When a robot carriage overruns, a buffer presses with 22 kN on an upright plate near the end of the track's bed, and this part props that plate from behind, at all four corners of the bed (240 a year). From the track's centre line and the top edge of the bed's 20 mm end flange, the buffer's axis is 275 mm out and 47 mm up with a 60 mm foot, and the upright plate's back is 110 mm from the flange's outer face. A 15 mm end plate lies against that outer face and is held to this part by a countersunk M8 × 35 screw, 208 mm out and 41 mm up; a cover profile passes 93 mm up.

The load is a straight push over 110 mm, so a solid length of flat bar does the job without any fabrication. I take S235, 110 × 55 mm, sawn to 110 mm.

The width runs from 195 to 305 mm off the centre line. It reaches the buffer's outer edge and leaves 13 mm of steel beside the screw's axis. The height puts the buffer's axis 8 mm below the block's top.

The push is 25 mm and 19.5 mm off the block's middle. Direct stress is 3.6 MPa, and the two bending parts add 5.0 and 7.7 MPa, so about 16 MPa in all.

The block is welded to plate and flange. Each end has an M8 thread 24 mm deep, for the 20 mm of screw that comes through the end plate. With both ends tapped alike, one piece fits all four corners.

The part in CadQuery (millimetres):

```python
"""Buffer block. Props the buffer plate against the bed's end. Both ends are tapped alike, so one piece serves all four corners.

x = 0 is the block's middle, 250 mm off the track's centre line; z = 0 is its underside, level with the end flange's top edge.
"""

import cadquery as cq

SIDES = (-1, 1)
PITCH = {4: 0.7, 5: 0.8, 6: 1, 8: 1.25, 10: 1.5, 12: 1.75, 16: 2}
TAP_DRILL = {4: 3.3, 5: 4.2, 6: 5, 8: 6.8, 10: 8.5, 12: 10.2, 16: 14}
DRILL_POINT = 0.3  # height of a 118 degree point, in diameters
GRIND_STOCK = 0.5
BEAM_H = 140
BED_Z = 24
BEAM_TOP = BED_Z + BEAM_H
SEAT_BAR = 16
GROUT_T = 4.5
SEAT_T = SEAT_BAR - GRIND_STOCK
SEAT_Z = BEAM_TOP + GROUT_T
RAIL_Z = SEAT_Z + SEAT_T
STOP_W = 110
STOP_H = 55
STOP_L = 110
STOP_X = 250
STOP_SCREW, END_THREAD = (208, 225), 24
STOP_THREAD = (STOP_SCREW[0] - STOP_X, STOP_SCREW[1] - RAIL_Z)


def drill_depth(size, thread):
    return thread + 3 * PITCH[size]


def blind_hole(d, depth):
    """A drilled or reamed hole with the drill's point, down from the origin."""
    return (
        cq.Workplane("XZ")
        .polyline([(0, 0), (d / 2, 0), (d / 2, -depth), (0, -depth - DRILL_POINT * d)])
        .close()
        .revolve(360, (0, 0, 0), (0, 1, 0))
    )


def tapped_hole(size, thread):
    drilled = blind_hole(TAP_DRILL[size], drill_depth(size, thread))
    return cq.Workplane("XY").circle(size / 2).extrude(-thread).union(drilled)


block = cq.Workplane("XY").box(STOP_W, STOP_L, STOP_H, centered=(True, True, False))
for s in SIDES:
    block = block.cut(
        tapped_hole(8, END_THREAD)
        .rotate((0, 0, 0), (1, 0, 0), -90 * s)
        .translate((STOP_THREAD[0], s * STOP_L / 2, STOP_THREAD[1]))
    )

result = block
```
